Cables enter a scale's control cabinet from below, through this part. It closes the underside of a folded shell of 2 mm steel, to IP54. Datum: middle of the underside at the cabinet's back; x toward the door's hinges, z toward the door.

- The shell's sides are 402 mm apart inside, and its back is 2 mm thick.
- At the front the shell has lips whose inner edges are 374 mm apart and whose rear faces lie at z = 252. Each carries a 2 mm collar, 18 mm in from the shell's side, up to z = 268. The collars and their bends stop 16.1 mm above the underside; only below that are the lips' edges 374 mm apart.
- The collar must continue along the bottom, 18 mm above the underside, to meet the door's foam.
- Cable glands: M25 at x = 0 and 145, z = 200; M20 at x = −80 and −140, z = 100.
- Cables may be pulled with 100 N.

Needed: 200 a year.

The floor has two jobs: a flat sheet for the glands, and the bottom edge of the sealing collar. One piece of 2 mm DC01, laser cut and folded, does both and welds to the shell.

The flat part is 401.8 wide, so it drops between the sides with 0.1 mm each side, a seam that closes easily with weld. At the front the sheet turns up by 18 mm and then forward by 14 mm, which carries the collar on to z = 268.

This folded strip is only 373.8 wide, to pass between the shell's lips. Beside it the flat sheet keeps an ear at each corner that reaches the lip's rear face, so no open corner is left. The collar's own ends are trimmed to butt against the shell's collars.

Gland holes are 25.2 and 20.2, a plain clearance on the thread; lock nuts hold the glands from inside.

The part in OpenSCAD (millimetres):

```openscad
// Cabinet floor. The origin is the middle of the underside at the back; y points down, so the collar stands at y = -18.

$fn = 96;

SHEET = 2;  // 14 gauge; all seams and reliefs are welded shut
SEAM_GAP = 0.1;
SEAM_RELIEF = 0.8;
COLLAR_IN = 18;
COLLAR_H = 14;
CABINET = 406;
CABINET_DEEP = 254;
SIGNAL_GLAND = [-145, 200];
MAINS_GLAND = [0, 200];
SPARE_ENTRIES = [[80, 100], [140, 100]];  // for the line's rejecter and data cables
eps = 0.01;

function entry_hole(d) = d + 0.2;  // for metric glands, EN 62444

function arc(centre, r, from, to, steps = 24) =
    [for (i = [0:steps]) let (a = from + (to - from) * i / steps) centre + r * [cos(a), sin(a)]];

// Holes through the sheet, at [x, z]; in these lists x counts away from the door's hinges.
module drill(d, points) {
    for (p = points)
        translate([-p[0], eps, p[1]])
            rotate([90, 0, 0])
                cylinder(d = d, h = SHEET + 2 * eps);
}

// The section of the folded sheet, inside radii are SHEET.
module folded(deep) {
    bend = [-2 * SHEET, deep - 2 * SHEET];
    collar_bend = [SHEET - COLLAR_IN, deep + SHEET];
    polygon(concat(
        [[0, SHEET]],
        arc(bend, 2 * SHEET, 0, 90),
        arc(collar_bend, SHEET, 270, 180),
        [[-COLLAR_IN, deep + COLLAR_H], [-COLLAR_IN - SHEET, deep + COLLAR_H]],
        arc(collar_bend, 2 * SHEET, 180, 270),
        arc(bend, SHEET, 90, 0),
        [[-SHEET, SHEET]]
    ));
}

// Roof or floor, the outer face on y = 0; its lip fits between the shell's.
module end_wall(size, deep) {
    inside = size / 2 - SHEET - SEAM_GAP;
    lip = size / 2 - COLLAR_IN + SHEET - SEAM_GAP;

    difference() {
        rotate([90, 0, 90])
            linear_extrude(height = 2 * lip, center = true)
                folded(deep);
        for (s = [0, 1])
            mirror([s, 0, 0])
                translate([lip - 2 * SHEET, -2 * COLLAR_IN, deep - 2 * SHEET])
                    cube([2 * SHEET + eps, COLLAR_IN + SHEET, COLLAR_H + 2 * SHEET + eps]);
    }

    rotate([90, 0, 0])
        linear_extrude(height = SHEET)
            difference() {
                translate([-inside + SHEET, 2 * SHEET])
                    offset(r = SHEET)
                        square([2 * (inside - SHEET), deep - 4 * SHEET - SEAM_GAP]);
                // an ear on each side of the bend reaches the shell's lip
                translate([0, deep])
                    square([2 * (lip + SEAM_RELIEF), 4 * SHEET], center = true);
            }
}

difference() {
    end_wall(CABINET, CABINET_DEEP);
    drill(entry_hole(25), [SIGNAL_GLAND, MAINS_GLAND]);
    drill(entry_hole(20), SPARE_ENTRIES);
}
```
